- Job: a row of coloured spikes along the neck and back of a toy dragon.
- Datum: the toy's middle plane is x = 0; y runs to the tail and z up from the floor, in mm.
- The body is two shells, 1.8 mm thick, that meet at x = 0. Their outer ridge passes through (y, z) = (-82, 158.5), (-63, 153.8), (-45, 148.8), (-31, 146) and (-20, 145). Openings in the seam can follow any outline.
- A crest hangs above, with its underside at z = 166 or higher. The row may lie between y = -80 and -18.
- Children from 3 up will pull at it: 90 N must not bring it out. No sharp edges.
- 100,000 a year, laid into one shell by hand before the other closes.

One piece is quicker to lay in than three, so a rail under the skin joins three spikes. It is moulded in tinted translucent ABS, parted round its middle plane and gated on the rail, where the mark is hidden.

The spikes are 4.2 mm thick, with edges rolled in by 0.9 mm for small hands. Each is longer at its foot than where it leaves the skin: the front edge slopes, and the rear edge leans slightly. Openings that follow this outline therefore trap the strip once the shells close, and a pull wedges it tighter. Glue to one shell only stops rattle.

The rail is 2.4 mm square in section and runs from y = -76 to -24. It follows the ridge about 0.5 mm below the inside of the skin. The rounded tips stay below z = 161.5, more than 4 mm clear of the crest.

The model, in CadQuery:

```python
"""Back spikes."""

import math
import cadquery as cq

DRAFT = 3
BACK_SPIKES = [[(-78, 155), (-66, 161.5, 4), (-60.5, 161, 1.5), (-59.5, 150)], [(-58.5, 150), (-48, 155.5, 4), (-41.5, 156, 1.5), (-40.5, 145)],
               [(-39.5, 145), (-30, 151, 4), (-23.5, 152.5, 1.5), (-20.5, 142.5)]]
SPIKE_HALF = 2.1


def slope(degrees):
    return math.tan(math.radians(degrees))


def ring(corners, height=0, inset=0):
    """The corners in space, moved in by inset."""
    flat = [cq.Vector(c[0], c[1], 0) for c in corners]
    ways = [b - a for a, b in zip(flat, flat[1:] + flat[:1])]
    hand = math.copysign(1, sum(p.cross(w).z for p, w in zip(flat, ways)))
    inward = [cq.Vector(-w.y, w.x, 0).normalized() * hand for w in ways]
    moved = [p + (inward[k - 1] + inward[k]) * (inset / (1 + inward[k - 1].dot(inward[k]))) for k, p in enumerate(flat)]
    return [cq.Vector(height, p.x, p.y) for p in moved]


def rounding(corners):
    """For each corner, the shares of the side before and the side after that its rounding takes."""
    def share(c, other):
        if len(c) < 3:
            return 0
        return min(c[2] / math.dist(c[:2], other[:2]), 1) if c[2] <= 0.42 * math.dist(c[:2], other[:2]) else 0.5

    return [(share(c, corners[k - 1]), share(c, corners[(k + 1) % len(corners)])) for k, c in enumerate(corners)]


def curves(points, shares):
    """The poles of each side and each rounded corner of a ring."""
    poles = []
    for k, b in enumerate(points):
        a, c, (before, after), next_before = points[k - 1], points[(k + 1) % len(points)], shares[k], shares[(k + 1) % len(points)][0]
        if after:
            poles.append([b + (a - b) * before, b, b + (c - b) * after])
        if after + next_before < 0.999:
            poles.append([b + (c - b) * after, c + (b - c) * next_before])
    return poles


def flat_face(poles):
    edges = [cq.Edge.makeLine(*p) if len(p) == 2 else cq.Edge.makeBezier(p) for p in poles]
    return cq.Face.makeFromWires(cq.Wire.assembleEdges(edges))


def curved_face(net):
    """The Bezier face of a net of poles, one row for each ring."""
    first, last = (cq.Edge.makeBezier([row[k] for row in net]) for k in (0, -1))
    face = cq.Face.makeRuledSurface(first, last)
    if len(net[0]) == 2:
        return face
    # a rounded corner also bulges towards its middle poles
    surface = face._geomAdaptor()
    surface.IncreaseDegree(len(net) - 1, len(net[0]) - 1)
    for i, row in enumerate(net, 1):
        for j, pole in enumerate(row, 1):
            surface.SetPole(i, j, pole.toPnt())
    return face.trim(surface.UKnot(1), surface.UKnot(2), surface.VKnot(1), surface.VKnot(2))


def lofted(spans, shares):
    """A solid whose spans each run from their first ring to their last, steered by the rings between."""
    spans = [[curves(r, shares) for r in span] for span in spans]
    faces = [flat_face(spans[0][0]), flat_face(spans[-1][-1])]
    faces += [curved_face(net) for span in spans for net in zip(*span)]
    return cq.Solid.makeSolid(cq.Shell.makeShell(faces))


def crown(corners, end, edge, full=0.75):
    way, high = math.copysign(1, end), abs(end)
    guide = [(0, 0), (full * high, full * high * slope(DRAFT)),
             (high - 0.25 * min(edge, high * (1 - full)), 0.35 * edge + 0.65 * high * slope(DRAFT)), (high, edge + high * slope(DRAFT) / 2)]
    return [ring(corners, way * h, i) for h, i in guide]


def pebble(corners, half, edge):
    """A dome to each side of a parting."""
    return lofted([crown(corners, -half, edge, full=0.6)[::-1], crown(corners, half, edge, full=0.6)], rounding(corners))


def stroke(path, width):
    """The outline of a band of that width along a path, here the rail."""
    points = [cq.Vector(x, y, 0) for x, y in path]
    across = [(points[min(k + 1, len(points) - 1)] - points[max(k - 1, 0)]).normalized().cross(cq.Vector(0, 0, width / 2)) for k in range(len(points))]
    return [(p.x, p.y) for p in [*(p + a for p, a in zip(points, across)), *reversed([p - a for p, a in zip(points, across)])]]


spikes = BACK_SPIKES
rail = [(-76, 153.6), (-60, 149.4), (-41, 144.3), (-24, 141.9)]

# the rail under the seam
strip = cq.Workplane("YZ").workplane(offset=-1.2).polyline(stroke(rail, 2.4)).close().extrude(2.4)
for s in spikes:
    strip = strip.union(cq.Workplane(obj=pebble(s, SPIKE_HALF, 0.9)))

result = strip
```
